Under a pool cleaner's hood, a frame closes the debris basket and lets filtered water out toward the pump behind it. One per machine, 30,000 a year.

Datum: x from the centre line, y rearward, z up; basket rim at z = 159, inside about 192 mm wide, from y = -104 to 17.

- Hood: screw bosses for 3.5 mm screws at (±112, 8) and (±108, -46), seats at z = 178. Its flange begins at z = 162.
- Room under the hood: up to z = 238 behind y = -80. Forward limits: y = -128 up to z = 162, -117 up to z = 166, and above that -115 at x = 0, -101 at x = 57, -70 at x = 92. Above z = 215, stay within x = ±80 ahead of y = -50.
- Hinge: 3 mm pins at x = ±76, y = 26, z = 153, between lugs 5 mm apart.
- A catch hooks a rearward edge at y = -114.5, z = 161.8, and needs 33 mm of width and 7 mm ahead of the pivot at y = -116.
- Add debris room. Stop grit over 0.2 mm.
- Suction up to 3 kPa.

Extra debris room has to come from the height under the hood, so the frame is a raised tub instead of a flat lid. Its roof rises to about z = 226 and slopes down toward the front, inside the hood's limits. Walls are 2 mm, and the tub's sides lean by 7° for easy release.

The water leaves through the rear wall, which faces the pump. Three windows of about 45 × 43 mm, measured along the leaning wall, give 5,800 mm². One fine polyester mesh covers all three. The ABS is injection moulded over its edge with 4 mm of lap, so no seam needs glue. The bars between the windows support the mesh against suction.

The rim is 2.8 mm thick, from the basket's edge at z = 159 to 161.8. Four hollow posts rise to the hood's bosses and hide the screw heads, which go in from below. Two knuckles, 4.4 mm wide, hang between the hinge lugs and turn on the pins with a 3.3 mm bore. A slot in the front rim lets the catch through.

The part in CadQuery (millimetres):

```python
"""Lid frame."""

import math
import cadquery as cq

SIDES = (-1, 1)  # right, left
DECK_Z = 162
HOOD_SCREWS, HOOD_SEAT = [(112, 8), (108, -46)], 178
BASKET_Y = (-106, 19)
BASKET_Z = (20, 159)
HINGE_X = 76
HINGE_Y = 26
HINGE_Z = 153
LATCH_Y = -116
LID_WINDOWS, LID_LEAN = (-52, 0, 52), 18
MESH, MESH_LAP = 0.3, 4  # the frames are moulded over so much of the mesh's edge
CLEAR = {3.5: 3.9, 4.2: 4.6}


def both(places):
    """Each place on the right and on the left."""
    return [(side * x, *rest) for x, *rest in places for side in SIDES]


def span(u0, u1, v0, v1, radius=0):
    return [(u0, v0, radius), (u1, v0, radius), (u1, v1, radius), (u0, v1, radius)]


def oblong(width, height, radius=0, at=(0, 0)):
    return span(at[0] - width / 2, at[0] + width / 2, at[1] - height / 2, at[1] + height / 2, radius)


def outline(corners, inset=0.0):
    """A closed wire through corners (u, v) or (u, v, radius), moved inward by inset."""
    if sum(a[0] * b[1] - a[1] * b[0] for a, b in zip(corners, corners[1:] + corners[:1])) < 0:
        corners = corners[::-1]
    points, bends, edges = [cq.Vector(*c[:2]) for c in corners], [], []
    for k, corner in enumerate(corners):
        come = (points[k] - points[k - 1]).normalized()
        go = (points[(k + 1) % len(points)] - points[k]).normalized()
        turn = math.atan2(come.cross(go).z, come.dot(go))
        inward = cq.Vector(0, 0, 1).cross(come + go).normalized()
        tip, hand = points[k] + inward * (inset / math.cos(turn / 2)), math.copysign(1, turn)
        radius = max(corner[2] - hand * inset, 0.2) if corner[2:] and corner[2] else 0
        reach = radius * abs(math.tan(turn / 2))
        middle = tip + inward * (hand * radius * (1 / math.cos(turn / 2) - 1))
        bends.append((tip - come * reach, middle, tip + go * reach, radius))
    for (start, middle, end, radius), after in zip(bends, bends[1:] + bends[:1]):
        if radius:
            edges.append(cq.Edge.makeThreePointArc(start, middle, end))
        edges.append(cq.Edge.makeLine(end, after[0]))
    return cq.Wire.assembleEdges(edges)


def drafted(corners, start, end, draft=1.0, plane=cq.Plane.named("XY"), inset=0.0):
    """Corners extruded from start to end; it narrows toward end by the draft."""
    at = cq.Location(plane)
    base = outline(corners, inset).moved(at * cq.Location((0, 0, start)))
    if not draft:
        return cq.Solid.extrudeLinear(base, [], plane.zDir * (end - start))
    narrowed = inset + abs(end - start) * math.tan(math.radians(draft))
    return cq.Solid.makeLoft([base, outline(corners, narrowed).moved(at * cq.Location((0, 0, end)))], True)


def pads(shapes, start, end, draft=1.0, plane=cq.Plane.named("XY"), inset=0.0):
    """A drafted extrusion of each shape."""
    return cq.Workplane("XY").newObject([drafted(shape, start, end, draft, plane, inset) for shape in shapes])


def posts(d, start, end, draft, at):
    """Round bosses or holes of diameter d at start, which narrow toward end."""
    height = end - start
    tip = d / 2 - height * math.tan(math.radians(draft))
    return cq.Workplane("XY").newObject([cq.Solid.makeCone(d / 2, tip, height, cq.Vector(x, y, start)) for x, y in at])


AFT = cq.Plane((0, 0, 0), (-1, 0, 0), (0, 1, 0))  # looks along +y; its u is -x


def lid_tub(wall=0.0):
    """The lid's raised roof; with wall, the room under it."""
    back, lean = BASKET_Y[1] - 2, math.tan(math.radians(LID_LEAN))
    plan = [(-94, 30), (-94, -45, 40), (-76, -88, 20), (-45, -104, 30), (45, -104, 30), (76, -88, 20), (94, -45, 40), (94, 30)]
    side = [(back + 9 * lean, 150), (back - 67 * lean, 226, 5), (-25, 226, 30), (-120, 174), (-120, 150)]
    return pads([plan], BASKET_Z[1] - bool(wall), 230, 7, inset=wall).intersect(
        pads([side], -100, 100, 0, cq.Plane.named("YZ"), wall)
    )


# the lid's rear wall: v runs up it, and its z points in
LID_BACK = cq.Location((0, BASKET_Y[1] - 2, BASKET_Z[1]), (1, 0, 0), 90 + LID_LEAN)
LID_MESH_AT = LID_BACK * cq.Location((0, 39, 2 - MESH))


def lid_windows():
    return [oblong(46, 42, 3, (x, 196)) for x in LID_WINDOWS]


def make_lid_mesh():
    """Covers the windows, and laps into their frame all round."""
    return (
        cq.Workplane("XY")
        .box(150 + 2 * MESH_LAP, 44 + 2 * MESH_LAP, MESH, centered=(True, True, False))
        .edges("|Z")
        .fillet(2 + MESH_LAP)
    )


def lid_insert():
    return cq.Workplane(obj=make_lid_mesh().val().moved(LID_MESH_AT))


def make_lid_frame():
    under, top = BASKET_Z[1], DECK_Z
    lid = pads([span(-104, 104, -127, 21, 6)], under, top - 0.2).union(lid_tub())
    rim = lid.faces().filter(lambda f: abs(f.Center().z - (top - 0.2)) < 0.1).val()
    lid = lid.newObject(rim.innerWires()[0].Edges()).fillet(1)

    for side in SIDES:
        lid = (
            lid.union(pads([span(side * 98, side * (x + 7), y - 8, y + 8, 5) for x, y in HOOD_SCREWS], under, top - 0.2))
            .union(pads([span(side * (HINGE_X - 6), side * (HINGE_X + 6), 18, 31.5, 1)], under, top - 0.2))
            .union(pads([span(side * x - 1.1, side * x + 1.1, 11, 31) for x in (HINGE_X - 4.5, HINGE_X + 4.5)], top - 1, top + 8))
            .union(pads([span(side * (HINGE_X - 2.2), side * (HINGE_X + 2.2), HINGE_Y - 4.2, HINGE_Y + 4.2)], under, HINGE_Z - 4, 0.8))  # knuckle
        )

    # ribs round the rim
    lid = lid.union(pads([span(side * 88, side * 102, y - 0.8, y + 0.8) for side in SIDES for y in (-32, -19, -6)], under + 1, top + 4))
    lid = lid.union(pads([span(x - 0.8, x + 0.8, -116, -96) for x in (-44, -26, 26, 44)], under + 1, top + 4))
    lid = lid.union(posts(12.4, under, HOOD_SEAT, 1.5, both(HOOD_SCREWS)))

    lid = lid.cut(lid_tub(2))
    lid = lid.cut(posts(8.4, under, HOOD_SEAT - 2, 1.5, both(HOOD_SCREWS)))
    lid = lid.cut(
        cq.Workplane("XY", origin=(0, 0, under))
        .pushPoints(both(HOOD_SCREWS))
        .circle(CLEAR[3.5] / 2)
        .extrude(HOOD_SEAT - under)
    )
    lid = lid.cut(pads(lid_windows(), 22, -8, 2, AFT))
    lid = lid.cut(lid_insert())
    lid = lid.cut(pads([span(-16.5, 16.5, LATCH_Y - 7, LATCH_Y + 1.5, 1)], under, top, 0))  # the latch hooks through here
    return lid.cut(cq.Workplane("YZ").center(HINGE_Y, HINGE_Z).circle(3.3 / 2).extrude(90, both=True))


result = make_lid_frame()
```
